On the left of a robot's shoulder, a loop of cables and a bearing lie open on the cast column's flat cheek. This part covers them and completes the arm's outer shape. Datum: the shoulder axis, x forward, z up, depths from the cheek.

- The cheek's rim is 85 mm in radius round the top, reaches 99 mm behind the axis and narrows to 140 mm across at the foot, 170 mm below. There the column's ring juts out 26 mm from the cheek, under the cover.
- M4 threads at (74, -27), (50.5, 60), (-45, 64), (-89, -40), (-75, -160) and (25, -160).
- A foam seal under the rim, to be squeezed to 1 mm.
- Two 16 mm spacers of a hose bracket stand on the cheek at (-73, -134) and (-73, -94) and pass through the cover.
- The cable loop reaches 37 mm out; a hose passes outside at 72 mm.
- Coolant mist, IP54; removed for service.
- 60 a year.

At 60 a year a mould is hard to justify for a curved shell with deep screw wells. Sintered PA12 needs none, and is painted to match the castings.

The shell is about 50 mm deep, so it clears the cable loop inside and the hose outside. Its wall is about 3 mm. The rim stands square for its first 1.2 mm, because the sloping flanks would otherwise end in a feather edge on the seal.

Six bosses of 14 mm take the screws. Each has a foot 8.5 mm across that reaches 1 mm through the foam to the casting. The screws therefore clamp on metal, and the feet set the squeeze. The holes are 5 mm for M4, since sintered parts scatter in length.

Four wells lie in the sloping side and are cut open outward from 5 mm above the rim, which avoids thin slivers. The spacers pass through 17 mm holes, with a wall round them on the inside that carries the seal past.

CAD program (CadQuery, mm):

```python
"""Left shoulder cover.

The origin is on the column's turning axis, at the underside of the robot's base:
the shoulder axis lies at x = 25, z = 400, and the cheek at y = 85.
"""

import math
import cadquery as cq

SHOULDER_X = 25
SHOULDER_Z = 400
COVER_WALL = 2.5
SEAM_W = 2
SEAM_DEPTH = 0.8
SHOULDER_SEAM = (16, -41)
SHOULDER_RIM_SEAMS = (85,)
GASKET_T = 1
LAND_D = 8.5
RING_TOP = 230
CHEEK_IN = 62
CHEEK_OUT = 85
COLUMN_OUTLINE = ((150, 190, 25), (150, 305, -62), (SHOULDER_X, SHOULDER_Z, 87), (110, 255, 222), (-88, 190, 25))
COLUMN_TAPER = ((CHEEK_IN - 4, 0), (CHEEK_OUT + 3, 2), (140, 17))
COLUMN_ROWS = ((225, -110, 110, 110, 2), (250, -110, 110, 110, 2), (275, -110, 112, 110.5, 2), (300, -108, 122, 114, 2.05), (325, -103, 139, 122, 2.2),
               (350, -97, 154, 129, 2.35), (375, -93, 162, 133, 2.45), (400, -92, 165, 135, 2.5), (425, -93, 164, 135, 2.5), (450, -96, 160, 134, 2.5),
               (475, -98, 155, 131, 2.5), (500, -100, 150, 126, 2.5))
SPACER_D = 16


def right(y, x=0, z=0):
    return cq.Workplane("XZ", origin=(x, -y, z))


def polar(pcd, angles, u=0, v=0):
    return [(u + pcd / 2 * math.cos(math.radians(a)), v + pcd / 2 * math.sin(math.radians(a))) for a in angles]


SHOULDER_ANGLES = (-20, 50, 125)
SHOULDER_SPOTS = polar(157, SHOULDER_ANGLES, SHOULDER_X, SHOULDER_Z) + [(-64, 360), (-50, 240), (50, 240)]
HOSE_ARM_SPOTS = ((-48, 266), (-48, 306))


def arcs_of(circles, inset=0):
    """Start, middle and end of the outline's arc on each circle; straight tangents join the arcs."""
    normals = []
    for (u0, v0, r0), (u1, v1, r1) in zip(circles, [*circles[1:], circles[0]]):
        normals.append(math.atan2(v1 - v0, u1 - u0) - math.acos((r0 - r1) / math.hypot(u1 - u0, v1 - v0)))
    arcs = []
    for k, (u, v, r) in enumerate(circles):
        turn = (normals[k] - normals[k - 1]) % math.tau - (math.tau if r < 0 else 0)
        arcs.append([(u + (r - inset) * math.cos(normals[k - 1] + f * turn), v + (r - inset) * math.sin(normals[k - 1] + f * turn)) for f in (0, 0.5, 1)])
    return arcs


def outline(face, circles, inset=0):
    arcs = arcs_of(circles, inset)
    path = face.moveTo(*arcs[-1][2])
    for start, middle, end in arcs:
        path = path.lineTo(*start).threePointArc(middle, end)
    return path.close().val()


def tapered(circles, steps, inset=0):
    """A side outline lofted across y; steps are (y, inset) for one half, the other is its mirror image."""
    across = [(-y, less) for y, less in steps[::-1] if y] + list(steps)
    wires = [outline(right(-y), circles, inset + less) for y, less in across]
    return cq.Workplane(obj=cq.Solid.makeLoft(wires, True))


def oval(z, u0, u1, half, fullness):
    """A closed section from u0 to u1; fullness 2 is an ellipse, more is squarer."""
    def power(value):
        return math.copysign(abs(value) ** (2 / fullness), value)
    turns = [k * math.tau / 24 for k in range(24)]
    points = [((u0 + u1) / 2 + (u1 - u0) / 2 * power(math.cos(t)), half * power(math.sin(t))) for t in turns]
    return cq.Workplane("XY", origin=(0, 0, z)).spline(points, periodic=True, parameters=list(range(25)), makeWire=True).val()


def column_shape(inset=0):
    """The column with both its covers, above the ring."""
    wires = [oval(z, x0 + inset, x1 - inset, half - inset, fullness) for z, x0, x1, half, fullness in COLUMN_ROWS]
    return cq.Workplane(obj=cq.Solid.makeLoft(wires)).intersect(tapered(COLUMN_OUTLINE, COLUMN_TAPER, inset))


def beyond(y, z):
    """The space outside y on the right, from z up."""
    return cq.Workplane("XY", origin=(-150, -150, z)).box(300, 150 - y, 520 - z, centered=False)


COVER_GRIP, COVER_BOSS_D = 2, 14
COVER_HOLE_D, COVER_SINK_D = 5, 8.5
COVER_LIP = 5
COVER_RIM = 1.2


def shoulder_cover(posts):
    seam = CHEEK_OUT + GASKET_T

    room = (
        column_shape(COVER_WALL + 0.5)
        .intersect(beyond(CHEEK_OUT - 1, RING_TOP + 4))
        .cut(right(seam - 5).pushPoints(SHOULDER_SPOTS).circle(COVER_BOSS_D / 2).extrude(65))
        .cut(
            right(seam - 5)
            .pushPoints([(u - 20, v) for u, v in HOSE_ARM_SPOTS])
            .rect(SPACER_D + 48, SPACER_D + 8)
            .extrude(65)
            .edges("|Y")
            .fillet(11)
        )
    )

    groove = (
        right(seam + COVER_GRIP, SHOULDER_X, SHOULDER_Z + SHOULDER_SEAM[0])
        .transformed(rotate=(0, 0, SHOULDER_SEAM[1]))
        .rect(190, SEAM_W)
        .extrude(60 - COVER_GRIP)
        .cut(column_shape(SEAM_DEPTH))
    )

    cover = column_shape().intersect(beyond(seam + COVER_RIM, RING_TOP + 1))
    rim = cq.Solid.extrudeLinear(cover.faces(">Y").val(), cq.Vector(0, COVER_RIM, 0))
    cover = cover.union(cq.Workplane(obj=rim)).cut(room).cut(groove)

    # Blades that stand radially round the shoulder axis; less the shape that lies SEAM_DEPTH in, they cut seams.
    for angle in SHOULDER_RIM_SEAMS:
        blade = (
            right(seam + COVER_GRIP, SHOULDER_X, SHOULDER_Z)
            .transformed(rotate=(0, 0, angle))
            .center(75, 0)
            .rect(50, SEAM_W)
            .extrude(52 - COVER_GRIP)
        )
        cover = cover.cut(blade.cut(tapered(COLUMN_OUTLINE, COLUMN_TAPER, SEAM_DEPTH)))

    # Feet that reach through the foam seal, so that the screws clamp on the casting.
    cover = cover.union(right(CHEEK_OUT).pushPoints(SHOULDER_SPOTS).circle(LAND_D / 2).extrude(GASKET_T))

    for (u, v), angle in zip(SHOULDER_SPOTS, (*SHOULDER_ANGLES, 180)):
        cover = cover.cut(
            right(seam + COVER_LIP, u, v)
            .transformed(rotate=(0, 0, angle))
            .center(COVER_SINK_D / 2, 0)
            .slot2D(2 * COVER_SINK_D, COVER_SINK_D)
            .extrude(60 - COVER_LIP)
        )

    # Sunk screw seats, COVER_GRIP above a cover's rim.
    cover = cover.cut(right(seam + COVER_GRIP).pushPoints(SHOULDER_SPOTS).circle(COVER_SINK_D / 2).extrude(60 - COVER_GRIP))
    cover = cover.cut(right(CHEEK_OUT).pushPoints(SHOULDER_SPOTS).circle(COVER_HOLE_D / 2).extrude(60 + GASKET_T))

    return cover.cut(right(seam).pushPoints(posts).circle((SPACER_D + 1) / 2).extrude(60))


result = shoulder_cover(HOSE_ARM_SPOTS).mirror("XZ")
```
